This ring is the stationary half of a cylindrical roller bearing in a forklift gearbox. Axial positions are from the middle of its width.

- Housing: 62 mm H7 bore with a shoulder, fillet up to R1; the seat is 16 mm wide.
- Rollers: 13, each 9 mm across and 10 mm long, centred at 0 on a 46.5 mm pitch circle. Their middle 9 mm carries load.
- The inner raceway is 37.48 mm across. Total diametral clearance: 0.040 mm.
- End play of the rollers: 0.02 to 0.08 mm, so that they do not skew.
- The cage round the rollers is 51.6 mm across and must clear this ring by 0.3 mm a side.
- Load: up to 14.2 kN on one roller, and 500 N of thrust from the rollers' ends to the housing shoulder.
- With the inner ring out, upper rollers hang up to 0.8 mm low and must not escape sideways.
- Gear oil, up to 100 °C. 200,000 a year.

Rolling contact under 14.2 kN calls for through-hardened bearing steel: 100Cr6 at about 61 HRC. The ring is forged, turned from both sides, hardened, then ground, and its raceway is superfinished.

The raceway is 37.48 + 2 × 9 + 0.04 = 55.52 mm across. Integral ribs on both sides guide the rollers, and the one at the housing shoulder passes the thrust on. They stand 10.03 mm apart, for 0.03 mm of end play. Their 52.5 mm bore clears the cage by 0.45 mm a side and still overlaps a roller hanging 0.8 mm low by 0.7 mm, the roller's corner included.

The grinding wheel must run out at the ribs, but no tool reaches behind them. The undercuts therefore lie in the raceway, 0.5 mm wide and about 0.15 mm deep. The 9.03 mm between them supports the whole 9 mm track, even with a roller against one rib.

The outer edges are R1.5, to clear the housing's R1 fillet after grinding. The ribs' guiding edges are broken by 0.15 mm.

CAD program (CadQuery, mm):

```python
"""Outer ring."""

import cadquery as cq

OUTSIDE = 62
WIDTH = 16
ROLLER_D = 9
ROLLER_L = 10
ROLLER_CORNER = 0.5
PITCH_D = 46.5
RADIAL_PLAY = 0.04  # normal class, ISO 5753, set by the choice of sorted rollers
END_PLAY = 0.03  # between the ribs
EDGE_BREAK, FINE_BREAK = 0.3, 0.15
SEAT_EDGE = 1.5  # 1.1 is left after grinding, which clears the R1 fillet at a shaft's or housing's shoulder, ISO 582
UNDERCUT_W = ROLLER_CORNER  # it lies in the raceway only, as neither lathe nor wheel reaches behind a rib
UNDERCUT_ROOT = 0.25
OUTER_RACE_D = PITCH_D + ROLLER_D + RADIAL_PLAY / 2
CHANNEL = ROLLER_L + END_PLAY
RIB_D = 52.5

rib, race, half = RIB_D / 2, OUTER_RACE_D / 2, CHANNEL / 2
front, back = (race + UNDERCUT_W, half), (race + UNDERCUT_W, -half)  # the undercuts' roots

points = [
    (rib + EDGE_BREAK, -WIDTH / 2),
    (OUTSIDE / 2, -WIDTH / 2),
    (OUTSIDE / 2, WIDTH / 2),
    (rib + EDGE_BREAK, WIDTH / 2),
    (rib, WIDTH / 2 - EDGE_BREAK),
    # Raceway between the two ribs
    (rib, half + FINE_BREAK),
    (rib + FINE_BREAK, half),
    front,
    (race, half - UNDERCUT_W),
    (race, UNDERCUT_W - half),
    back,
    (rib + FINE_BREAK, -half),
    (rib, -half - FINE_BREAK),
    (rib, EDGE_BREAK - WIDTH / 2),
]
section = (
    cq.Sketch()
    .polygon(points + points[:1])
    .vertices(">>X[-2]")  # the undercuts' roots
    .fillet(UNDERCUT_ROOT)
    .reset()
    .vertices(">X")
    .fillet(SEAT_EDGE)
    .reset()
)

result = cq.Workplane("XZ").placeSketch(section).revolve(360, (0, 0, 0), (0, 1, 0))
```
